Bolted to a gearbox's output flange, this shaft drives a belt pulley with up to 58 N m, reversing, while the belt pulls across it with 2000 N at 93 mm from the flange face. That face, the datum, is 63 mm across and has a 31.5 mm centring bore 6 mm deep, seven M6 threads and a 6 mm dowel at 45° steps on a 50 mm circle; a bearing bush of 30 mm bore sits from 40 to 64 mm and goes on after the screws, which have 12 mm washers, and a pulley of 25 mm bore with a key 8 x 7 x 50 mm sits from 65 to 121.5 mm. The machine's own 25 mm bearing takes the rest, up to 139 mm, clamped by an M8 screw in the shaft's end; bush and pulley must go on and off without hammering, at 400 units a year.

The diameters step down from the flange to 25 mm, so that the bush passes freely over the pulley's seat. Pulley and outer bearing share one diameter, so the pulley is drawn on over the bearing's seat too. The shaft is turned from C45 and ground on its seats.

A 62 mm flange, 8 mm thick, centres on a 5 mm pilot. The neck is 35 mm: the washers reach in to a radius of 19 mm, which leaves 1.5 mm beside it.

If the outer bearing carried nothing, the moment where the keyway begins, at 68 mm, would be 2000 N × 25 mm = 50 N m. The 25 mm section less its keyway has about 1250 mm³, so bending is 40 MPa. The peak torque adds 58 N m / 2790 mm³ = 21 MPa of shear, and the two make √(40² + 3 × 21²) = 54 MPa. The keyway's end raises that to some 140 MPa, at factors of 2.1 in bending and 3 in torsion, against about 200 MPa that C45 bears in endless reversal. It needs no hardening for that.

Both seats are only 0.012 mm over their bores. A spindle in the M8 thread, 16 mm deep, draws bush and pulley on, and the key carries the torque. A 1 mm radius eases the step from 30 to 25 mm. A shallow groove at 122.5 mm parts the pulley's seat from the bearing's.

The shaft ends at 138 mm, 1 mm short of the outer bearing's face, so the end washer lands on the bearing and clamps it and the pulley. If the shaft ran flush, to 139 mm, the washer could land on the shaft and clamp neither.

The part in OpenSCAD (millimetres):

```openscad
// Stub shaft.

$fn = 96;
eps = 0.01;

PITCH = 1.25;  // M8, metric coarse thread
CLEAR = 6.6;  // M6, ISO 273 clearance hole
DRILL_POINT = 140;
PILOT_PLAY = 0.04;  // off a spigot
LEAD = 0.5;  // the usual lead-in
SUPPORT_BEARING_WIDTH = 19;  // 6209
OUTPUT_PCD = 50;
OUTPUT_PLACES = 8;
OUTPUT_BOLTS = [for (k = [0 : OUTPUT_PLACES - 1]) if (k != OUTPUT_PLACES / 2) 360 / OUTPUT_PLACES * k];  // the dowel takes the place at 180 degrees
CENTRE_D = 31.5;
DOWEL_D = 6;
STUB_FLANGE_D = 62;
STUB_FLANGE_T = 8;
STUB_NECK_D = 35;
STUB_PILOT_L = 5;
BUSH_BORE = 30;
BUSH_COLLAR_L = 3;
SUPPORT_Z = 43;
STUB_D = 25;
STUB_L = 138;  // ends 1 short of the outer bearing's face, so that the end washer clamps the bearing
// takes the fitting spindle, and then the end washer that clamps the machine's outer bearing and the pulley
STUB_THREAD_D = 8;
STUB_THREAD_DEPTH = 16;
CORE_D = 6.8;  // the hole that is drilled for the thread
CORE_DEPTH = STUB_THREAD_DEPTH + 2 * PITCH;
SPACER_T = 3;
PULLEY_Z = SUPPORT_Z + SUPPORT_BEARING_WIDTH + SPACER_T;
SUPPORT_END = PULLEY_Z - 1;
STUB_ROOT_R = 1;
KEY_W = 8;
KEY_H = 7;
KEY_L = 50;
KEY_SUNK = 4;
PULLEY_W = 52.5;
DRAW_FIT = 0.012;
RIM_T = 2;
TEETH_FROM = RIM_T;
PULLEY_L = TEETH_FROM + PULLEY_W + RIM_T;
KEY_Z = PULLEY_Z + PULLEY_L / 2;
PULLEY_END = PULLEY_Z + PULLEY_L;
BUSH_Z = SUPPORT_Z - BUSH_COLLAR_L;
BUSH_SEAT_D = BUSH_BORE + DRAW_FIT;
PULLEY_SEAT_D = STUB_D + DRAW_FIT;
// between the pulley's seat and the outer bearing's
STUB_RELIEF_D = 24.6;
STUB_RELIEF_Z = PULLEY_END + 1;
STUB_RELIEF_W = 1.5;

// Corners of a half section, as points (radius, z)
function chamfer_low(d, z, c) = [[d / 2 - c, z], [d / 2, z + c]];
function chamfer_high(d, z, c) = [[d / 2, z - c], [d / 2 - c, z]];
function root(d, z, r) = [for (a = [270 : -7.5 : 180]) [d / 2 + r + r * cos(a), z + r + r * sin(a)]];

STUB_SHAFT = concat(
    [[0, -STUB_PILOT_L]],
    chamfer_low(CENTRE_D - PILOT_PLAY, -STUB_PILOT_L, 0.8),
    [[(CENTRE_D - PILOT_PLAY) / 2, 0]],
    chamfer_low(STUB_FLANGE_D, 0, 0.6),
    chamfer_high(STUB_FLANGE_D, STUB_FLANGE_T, 0.8),
    root(STUB_NECK_D, STUB_FLANGE_T, 1.5),
    chamfer_high(STUB_NECK_D, BUSH_Z, 0.3),
    root(BUSH_SEAT_D, BUSH_Z, STUB_ROOT_R),
    chamfer_high(BUSH_SEAT_D, SUPPORT_END, LEAD),
    root(PULLEY_SEAT_D, SUPPORT_END, STUB_ROOT_R),
    chamfer_high(PULLEY_SEAT_D, STUB_L, 1),
    [[0, STUB_L]]
);

// A groove in a round face, from z = 0 up.
module groove(d, width, surface) {
    rotate_extrude()
        translate([d / 2, 0])
            square([(surface - d) / 2 + 0.1, width]);
}

// A blind tapped hole with its drill point and countersink, down from z = 0.
module tapped(d, depth, sink) {
    point = CORE_D / 2 / tan(DRILL_POINT / 2);
    rotate_extrude()
        polygon([
            [0, -CORE_DEPTH - point],
            [CORE_D / 2, -CORE_DEPTH],
            [CORE_D / 2, -depth],
            [d / 2, -depth],
            [d / 2, -sink],
            [d / 2 + sink + eps, eps],
            [0, eps]
        ]);
}

// A hole through the flange, on the bolt circle.
module flange_hole(d, angle) {
    rotate(angle)
        translate([OUTPUT_PCD / 2, 0, -eps])
            cylinder(h = STUB_FLANGE_T + 2 * eps, d = d);
}

// The keyway's slot, outward from its floor.
module keyway() {
    translate([STUB_D / 2 - KEY_SUNK, 0, KEY_Z])
        rotate([0, 90, 0])
            linear_extrude(KEY_H)
                hull()
                    for (side = [-1, 1])
                        translate([side * (KEY_L - KEY_W) / 2, 0])
                            circle(d = KEY_W);
}

difference() {
    rotate_extrude() polygon(STUB_SHAFT);

    translate([0, 0, STUB_RELIEF_Z])
        groove(STUB_RELIEF_D, STUB_RELIEF_W, PULLEY_SEAT_D);

    for (angle = OUTPUT_BOLTS)
        flange_hole(CLEAR, angle);
    flange_hole(DOWEL_D + 0.1, 180);

    keyway();

    translate([0, 0, STUB_L])
        tapped(STUB_THREAD_D, STUB_THREAD_DEPTH, 0.7);
}
```
